This is the ring that pulls the upper head of a snare drum down and takes the rim shots. Heights are below the shell's edge, radii from the drum's axis.

It presses on the head's ring, which is 357 mm inside, 369 outside, with its top 9.5 mm down. The film runs down at a radius of 178.5 just above that. Ten claws, 36 degrees apart and 16 mm wide, pull down with 500 N each. Their hooks have a hollow of 3.45 mm radius, centred at radius 186.65 and 7.9 mm down. Inside it, a lip with a 0.85 mm nose reaches 7.0 mm down at radius 182.7. Each claw also leans inward at radius 190.1, down to 17 mm.

Players want the rim 7 to 11 mm above the head, kind to sticks. Sweat gets on it. Quantity: 3,000 a year.

One strip of 2.3 mm mild steel can do all of this if it is folded into a groove. It is rolled, butt-welded, pressed to section, polished and chromed.

From the top, a lip turns inward, about 8.5 mm above the head. In a rim shot the stick slopes down to the head, so it lands on the lip's inner top corner at radius 177, not on the round bend behind it. Left square, that corner would chew sticks, so it is rounded to 0.8 mm, which just fits in the 0.85 mm flat before the bend. This is done before the hoop is polished and chromed. The wall drops outside the film with 0.5 mm to spare, then folds outward and up. The fold's underside presses on the head's ring near the middle of its width; its inside is the groove that receives the claws' lips. The sheet then turns over a rim of 3.45 mm outside radius, which fills the hooks' hollow, and runs down as a skirt at radius 190.1 for the claws to lean on.

The groove's floor lies 0.2 mm below the lips, so the load stays on the rim. Its inside bends are 1.15 mm, half the thickness. That is tight even for soft steel, so the pressing needs a trial.

The part in CadQuery (millimetres):

```python
"""Batter hoop, rim up. Height 0 is the middle of the shell, 76.2 mm below its edge."""

from math import cos, radians, sin
import cadquery as cq

HOOP_T, HOOP_TOP, HOOP_LIP_R, HOOP_R, HOOP_BEND = 2.3, 85, 177, 181.3, 1.15
GROOVE_Z = 69
GROOVE_ANGLE = 66
SKIRT_Z = 59
LIP_ROUND = 0.8  # where the stick lands in a rim shot
RIM_Z = GROOVE_Z + HOOP_BEND - (2 * HOOP_BEND + HOOP_T) * cos(radians(GROOVE_ANGLE))

OUTER_BEND = HOOP_BEND + HOOP_T
TURN = 90 + GROOVE_ANGLE


def spoke(centre, radius, angle):
    return (centre[0] + radius * cos(radians(angle)), centre[1] + radius * sin(radians(angle)))


# Centres of the lip's round and the three bends, in (radius, z)
lip_centre = (HOOP_LIP_R + LIP_ROUND, HOOP_TOP - LIP_ROUND)
top_bend = (HOOP_R - OUTER_BEND, HOOP_TOP - OUTER_BEND)
groove_bend = (HOOP_R + HOOP_BEND, GROOVE_Z + HOOP_BEND)
rim_bend = (groove_bend[0] + (HOOP_BEND + OUTER_BEND) * sin(radians(GROOVE_ANGLE)), RIM_Z)

hoop = (
    cq.Workplane("XZ")
    # Upper and outer side of the sheet, from the lip to the skirt
    .moveTo(HOOP_LIP_R, lip_centre[1])
    .threePointArc(spoke(lip_centre, LIP_ROUND, 135), spoke(lip_centre, LIP_ROUND, 90))
    .lineTo(top_bend[0], HOOP_TOP)
    .threePointArc(spoke(top_bend, OUTER_BEND, 45), spoke(top_bend, OUTER_BEND, 0))
    .lineTo(HOOP_R, groove_bend[1])
    .threePointArc(spoke(groove_bend, HOOP_BEND, 180 + TURN / 2), spoke(groove_bend, HOOP_BEND, 180 + TURN))
    .threePointArc(spoke(rim_bend, OUTER_BEND, TURN / 2), spoke(rim_bend, OUTER_BEND, 0))
    .lineTo(rim_bend[0] + OUTER_BEND, SKIRT_Z)
    # Lower and inner side, back to the lip
    .lineTo(rim_bend[0] + HOOP_BEND, SKIRT_Z)
    .lineTo(rim_bend[0] + HOOP_BEND, RIM_Z)
    .threePointArc(spoke(rim_bend, HOOP_BEND, TURN / 2), spoke(rim_bend, HOOP_BEND, TURN))
    .threePointArc(spoke(groove_bend, OUTER_BEND, 180 + TURN / 2), spoke(groove_bend, OUTER_BEND, 180))
    .lineTo(HOOP_R - HOOP_T, top_bend[1])
    .threePointArc(spoke(top_bend, HOOP_BEND, 45), spoke(top_bend, HOOP_BEND, 90))
    .lineTo(HOOP_LIP_R, HOOP_TOP - HOOP_T)
    .close()
    .revolve(360, (0, 0, 0), (0, 1, 0))
)

result = hoop
```
